- Fixed front panel over the electrical bay of a kitchen hood. On some sites all the cleaned air, up to 1,350 m³/h, blows out through it.
- Datum: the left housing's face, the top edge of the door below, and the common front plane.
- Opening: 580 mm wide; a rail closes it 237 mm up.
- No. 8 screws hold it through both side posts, 40 mm back, at heights 58 and 208 mm.
- An air duct ends just behind the panel. Its inside runs from 12 to 242 mm across and from 31 to 235 mm up.
- The door below is locked by two cams, 84 and 496 mm across. They turn up behind the panel's lower edge to height 12 mm, with their front faces 20 mm back.
- Seen by customers, wiped daily with caustic cleaner.
- 300 a year.

This is a pan of 1.2 mm stainless 304 with a punched grille. At 300 a year a turret punch with two standard slot tools makes the grille without a special die.

There are 19 staggered rows of 6.5 mm high slots, 50 mm long, with 23.5 mm ones filling the ends of every other row. Webs of 3 and 3.5 mm remain. The grille has 237 cm² open to the duct. A twentieth row at the bottom would add nothing to that: its slots would end 3 mm under the duct and open into the electrical bay, where the daily wiping can push caustic cleaner in. Full flow would pass at 0.375 / 0.0237 = 16 m/s, a real pressure loss that needs a flow test.

The side flanges are 50 mm deep to reach the screws at 40 mm. The lower flange is 19.5 mm deep: the cams close behind its edge with 0.5 mm of play. The panel is 579.4 mm wide, 0.3 mm clear at each side.

The part in CadQuery (millimetres):

```python
"""Vent panel, drawn where it stands in the hood: x from the hood's middle, y back from the front plane, z up from the floor.

The left housing's face is at x = -610, and the top edge of the door below at z = 2342."""

import cadquery as cq

T = 1.2
PILOT = 3.3
FIT = 0.3  # each side of what slides in between two walls; its screws draw the flanges up
INNER = 610  # half the width between the side housings
VENT_Z = 2346
SPLIT = -30
DOOR_D = 20
DOOR_TOP = 2577
LATCH_PLAY = 0.5
SLOT_L, SLOT_W, SLOT_PITCH, SLOT_RISE, SLOT_ROWS = 50, 6.5, 53, 10, 19
GRILLE_X, GRILLE_Z = -479, 2466  # one more row at the bottom would open under the duct, into the electrical bay
RELIEF = 0.2  # at each end of a flange

VENT_SCREWS = [(40, z) for z in (2400, 2550)]  # (y, z), through both side flanges


def flange(middle, inward, height, length):
    """A bent flange, centred on the middle of its edge, that runs back from the front face."""
    inward = cq.Vector(*inward)
    plane = cq.Plane(origin=middle, xDir=inward, normal=inward.cross(cq.Vector(0, 1, 0)))
    return (
        cq.Workplane(plane)
        .moveTo(0, height)
        .lineTo(0, 2 * T)
        .tangentArcPoint((2 * T, 0), relative=False)
        .lineTo(3 * T, 0)
        .lineTo(3 * T, T)
        .lineTo(2 * T, T)
        .tangentArcPoint((T, 2 * T), relative=False)
        .lineTo(T, height)
        .close()
        .extrude(length / 2, both=True)
    )


def grille():
    """Middle (x, z) and length of each slot; every other row is staggered and ends in half slots."""
    short = SLOT_L - SLOT_PITCH / 2
    even = [(k * SLOT_PITCH, SLOT_L) for k in (-1.5, -0.5, 0.5, 1.5)]
    odd = [(k * SLOT_PITCH, SLOT_L) for k in (-1, 0, 1)] + [(k * SLOT_PITCH, short) for k in (-1.75, 1.75)]
    return [(GRILLE_X + x, GRILLE_Z + ((SLOT_ROWS - 1) / 2 - k) * SLOT_RISE, length) for k in range(SLOT_ROWS) for x, length in (odd if k % 2 else even)]


x0, x1 = FIT - INNER, SPLIT - FIT
x_mid, z_mid = (x0 + x1) / 2, (VENT_Z + DOOR_TOP) / 2
width, height = x1 - x0 - 4 * T, DOOR_TOP - VENT_Z - 4 * T  # of the flat between the bends

panel = (
    cq.Workplane("XZ", origin=(x_mid, 0, z_mid))
    .rect(width, height)
    .extrude(-T)
    .union(flange((x_mid, 0, VENT_Z), (0, 0, 1), DOOR_D - LATCH_PLAY, width - 2 * RELIEF))
    .union(flange((x1, 0, z_mid), (-1, 0, 0), 50, height - 2 * RELIEF))
    .union(flange((x_mid, 0, DOOR_TOP), (0, 0, -1), DOOR_D, width - 2 * RELIEF))
    .union(flange((x0, 0, z_mid), (1, 0, 0), 50, height - 2 * RELIEF))
)

for length in sorted({length for _, _, length in grille()}):
    slots = (
        cq.Workplane("XZ")
        .pushPoints([(x, z) for x, z, long in grille() if long == length])
        .slot2D(length, SLOT_W)
        .extrude(-T)
    )
    panel = panel.cut(slots)

panel = panel.cut(cq.Workplane("YZ").pushPoints(VENT_SCREWS).circle(PILOT / 2).extrude(-INNER - T))

result = panel
```
